- Links an air piston to a valve disc and slides 30 mm upward to open.
- Datum: the disc's boss face, z = 0, up positive, valve shut.
- Disc: M8 tapped hole, 14 mm of thread, 10 N m with thread locker for 200 °C.
- Bush: 16 mm bore, from z = 77.5 to 97.5.
- Rod seal: a 15.5 x 2.65 mm O-ring in a 20.5 mm groove, z = 100 to 103.6. Either end may have to pass it.
- Piston: lower face at z = 108, 10 mm bore. A 9.5 x 1.8 mm O-ring in its underside seals on the stem; the recess opens to 13.6 mm. An M10 lock nut, 11.4 mm tall, seats at z = 119, 10 N m.
- Once the piston is on, only the top end can be reached to screw the stem into the disc.
- Push 1.4 kN, pull 1.2 kN; air, up to 70 °C at the piston and rod seal, up to 150 °C at the disc while the valve's ports are baked; 100,000 cycles.
- Annual quantity: 2,000.

A rubber seal and a bush both run on this rod, so the surface comes first: 304 bright bar, threaded, ground to 15.9 mm and hard chromed.

Each end of the rod has an 18° ramp, so that it can enter the O-ring without cutting it. The upper ramp is shorter and ends at 15.1 mm. That leaves a bearing ring from 13.6 to 15.1 mm under the piston, 34 mm². At 10 N m the M10 nut pulls about 5 kN, or 150 MPa there.

Above the shoulder a plain 9.92 mm length locates the piston and carries its O-ring. The M10 thread starts 1 mm below the nut's seat. A 5 mm hexagon socket, 6 mm deep, turns the stem from the top.

The weakest section is the M8 relief, 6.2 mm across. Tightening puts about 6.25 kN on 30 mm², or 207 MPa. About half of the 10 N m also twists the neck, 107 MPa in shear, which makes √(207² + 3 × 107²) = 278 MPa in all. Soft 304 yields at about 205 MPa, so the bar must be cold drawn, to a yield of at least 350 MPa, and the torque kept.

The part in CadQuery (millimetres):

```python
"""Stem."""

import math

import cadquery as cq

LEAD_IN, LEAD_RISE = 1.5, 0.5  # ramp that a seal passes: length, rise
SHORT_IN, SHORT_RISE = 1.2, 0.4  # the same slope, where the stem's shoulder and the piston must keep a face to bear on
SLIP = 0.08  # play of the spigot that locates the piston
SEAT_Z = 38.5
FLANGE_Z, FLANGE_T, PLATE_T, BONNET_T = 131.5, 5.5, 5, 12
PLATE_Z = FLANGE_Z + FLANGE_T
BONNET_Z = PLATE_Z + PLATE_T
BARREL_Z = BONNET_Z + BONNET_T
BOSS_H = 20
COVER_DEPTH = 10.5
ROD_D = 16
ROD_PLAY = 0.1
PISTON_GAP = 2
WELL_Z = 11
STUD_D = 8
STUD_L = 12
PIN_D, PIN_L, RELIEF = 10, 24, 3  # through the piston, 10 N m
STUD_RELIEF_D, PIN_RELIEF_D = 6.2, 7.8
KEY, KEY_DEPTH, KEY_DRILL, KEY_DRILL_DEPTH = 5, 6, 5.1, 8  # hexagon socket in the stem's top
PISTON_Z = BARREL_Z + COVER_DEPTH + PISTON_GAP
STEM_Z = SEAT_Z + BOSS_H
STEM_L = PISTON_Z - STEM_Z
PIN_THREAD_Z = STEM_L + WELL_Z - 1
END_CHAMFER = 1

rod_r = (ROD_D - ROD_PLAY) / 2
spigot_r = (PIN_D - SLIP) / 2
top_z = STEM_L + PIN_L

# half section: radius, height
profile = [
    (0, -STUD_L),
    (STUD_D / 2 - END_CHAMFER, -STUD_L),
    (STUD_D / 2, -STUD_L + END_CHAMFER),
    (STUD_D / 2, -RELIEF),
    (STUD_RELIEF_D / 2, -RELIEF),
    (STUD_RELIEF_D / 2, 0),
    (rod_r - LEAD_RISE, 0),
    (rod_r, LEAD_IN),
    (rod_r, STEM_L - SHORT_IN),
    (rod_r - SHORT_RISE, STEM_L),  # either end may pass the rod seal
    (spigot_r, STEM_L),
    (spigot_r, PIN_THREAD_Z - RELIEF),
    (PIN_RELIEF_D / 2, PIN_THREAD_Z - RELIEF),
    (PIN_RELIEF_D / 2, PIN_THREAD_Z),
    (PIN_D / 2, PIN_THREAD_Z),
    (PIN_D / 2, top_z - END_CHAMFER),
    (PIN_D / 2 - END_CHAMFER, top_z),
    (0, top_z),
]

stem = (
    cq.Workplane("XZ")
    .polyline(profile)
    .close()
    .revolve(360, (0, 0), (0, 1))
    .faces(">Z")
    .workplane(origin=(0, 0, top_z))
    .hole(KEY_DRILL, KEY_DRILL_DEPTH)
)
socket = (
    cq.Workplane("XY", origin=(0, 0, top_z))
    .polygon(6, KEY / math.cos(math.pi / 6))
    .extrude(-KEY_DEPTH)
)

result = stem.cut(socket)
```
